Three of these hold the steering gearbox's plate above a truck's bearing plate, and set the gear's centre distance while doing so. That makes 900 a year.

Take the floor of the seat in the lower plate as zero. The seat is 24 mm across and 3 deep, with an M10 thread in its middle. The upper plate's underside must be at 78 mm; that plate is 10 mm thick and has a 14 mm bore over each seat. Both plates' bores are machined to position, and there is no adjustment afterwards.

At the motor's peak, the gear teeth push the upper plate sideways, and the worst-placed support takes 2.6 kN. The force reverses with every steering move. Around each support 30 mm across is free. Expect some grease and dust.

Position has to come from the part itself, so both ends are spigots. The foot is 23.97 in its 24 mm seat, and the upper spigot 13.97 in its 14 mm bore: 0.03 of play at each end. The shoulder at 78 sets the height.

The spigot is 7 long in a 10 mm plate. It stops 3 short of the top, so a washer and screw clamp the plate and not the pillar's end. An M10 screw passes through a 10.5 bore into the lower plate.

With both ends clamped, 2.6 kN × 39 mm = 101 N m bends the tube. Its section modulus is 1,300 mm³, which gives 78 MPa, low enough for reversing load in a plain steel.

Every surface is round about one axis, so it is turned and drilled from free-cutting bar. Lead-ins of 0.5 at foot and spigot help three pillars enter at once. The finish is zinc.

The part in CadQuery (millimetres):

```python
"""Pillar. Its foot sits in a seat of the bearing plate, its spigot in a bore of the steering plate."""

import cadquery as cq

LEAD_IN = 0.5
PILLAR_D, PILLAR_H, PILLAR_SPIGOT, PILLAR_BORE, STEER_PLATE_T, PILOT_PLAY = 24, 78, 14, 10.5, 10, 0.03

foot, spigot, top = (PILLAR_D - PILOT_PLAY) / 2, (PILLAR_SPIGOT - PILOT_PLAY) / 2, PILLAR_H + STEER_PLATE_T - 3

result = (
    cq.Workplane("XZ")
    .polyline([
        (PILLAR_BORE / 2, 0),
        (foot - LEAD_IN, 0),
        (foot, LEAD_IN),
        (foot, PILLAR_H),
        (spigot, PILLAR_H),
        (spigot, top - LEAD_IN),
        (spigot - LEAD_IN, top),
        (PILLAR_BORE / 2, top),
    ])
    .close()
    .revolve(360, (0, 0), (0, 1))
)
```
